- Joins an extruder screw's shaft to its gearbox output, end to end.
- Datum: the plane where the two shafts butt. The screw shaft ends in a hexagon 13.95 across flats, straight for 30 mm. The output ends in a hexagon 15.95 across flats with corners turned to 18, straight for 30 mm.
- Each shaft has a 2.5 mm hole, 1.25 deep, in one flat, 8 mm from the datum, for the point of an M4 screw.
- The second screw runs 25 mm away with its own coupling at the same place.
- 150 Nm at 600 rpm; 367 Nm in a jam.
- The screw shaft is pulled out for cleaning and must find its way back in blind.
- 24 a year.

With 25 mm between the shafts, two sleeves 24 across leave 1 mm between them. Over the output's hexagon that leaves 2.9 mm of wall at the corners. In a jam the nominal shear there is 367,000 / 1,820 = about 200 MPa, before the rise at the screw hole, so I use 42CrMo4.

The sleeve is turned, 60 long, which gives each shaft 30 mm. The 14 mm hexagon runs right through. The 16 mm one goes in from one end and 0.5 past the middle, so the larger shaft can't bottom before the two ends meet. Its corners have a 1 mm radius to ease the stress.

Both mouths are chamfered wide, so a shaft pushed in from a metre away centres itself. Two M4 holes, 8 mm either side of the middle, take the locking screws.

CAD program (OpenSCAD, mm):

```openscad
// Coupling. The screw shaft butts on the output's nose inside it; a dog-point screw in each keeps them together.

$fn = 96;

HEX = 14;
COUPLING_L = 60;
COUPLING_D = 24;
SET_SCREW_Z = [-8, 8];
COUPLING_STEP = 0.5;
SOCKET_R = 1;
NOSE_HEX = 16;
M4 = 4;
eps = 0.01;

module hexagon(flats, corner = 0) {
    offset(r = corner)
        offset(delta = -corner)
            circle(r = flats / 2 / cos(30), $fn = 6);
}

// A cone of 45 degrees that narrows to the diameter at its end.
module countersunk(diameter, depth) {
    translate([0, 0, -eps])
        cylinder(h = depth + eps, r1 = diameter / 2 + depth + eps, r2 = diameter / 2);
}

// A shaft along Z with chamfered ends.
module shaft(diameter, length, lead = 0.5) {
    r = diameter / 2;
    end = length / 2;
    rotate_extrude()
        polygon([
            [0, -end], [r - lead, -end], [r, -end + lead],
            [r, end - lead], [r - lead, end], [0, end]
        ]);
}

difference() {
    shaft(COUPLING_D, COUPLING_L);

    translate([0, 0, -COUPLING_L / 2 - eps])
        linear_extrude(COUPLING_L + 2 * eps)
            hexagon(HEX);

    translate([0, 0, -COUPLING_STEP])
        linear_extrude(COUPLING_L / 2 + COUPLING_STEP + eps)
            hexagon(NOSE_HEX, SOCKET_R);

    translate([0, 0, -COUPLING_L / 2])
        countersunk(HEX - 0.6, 1.8);
    translate([0, 0, COUPLING_L / 2])
        mirror([0, 0, 1])
            countersunk(NOSE_HEX - 0.6, 1.8);

    for (z = SET_SCREW_Z)
        translate([0, 0, z])
            rotate([-90, 0, 0])
                cylinder(h = COUPLING_D / 2 + eps, d = M4);
}
```
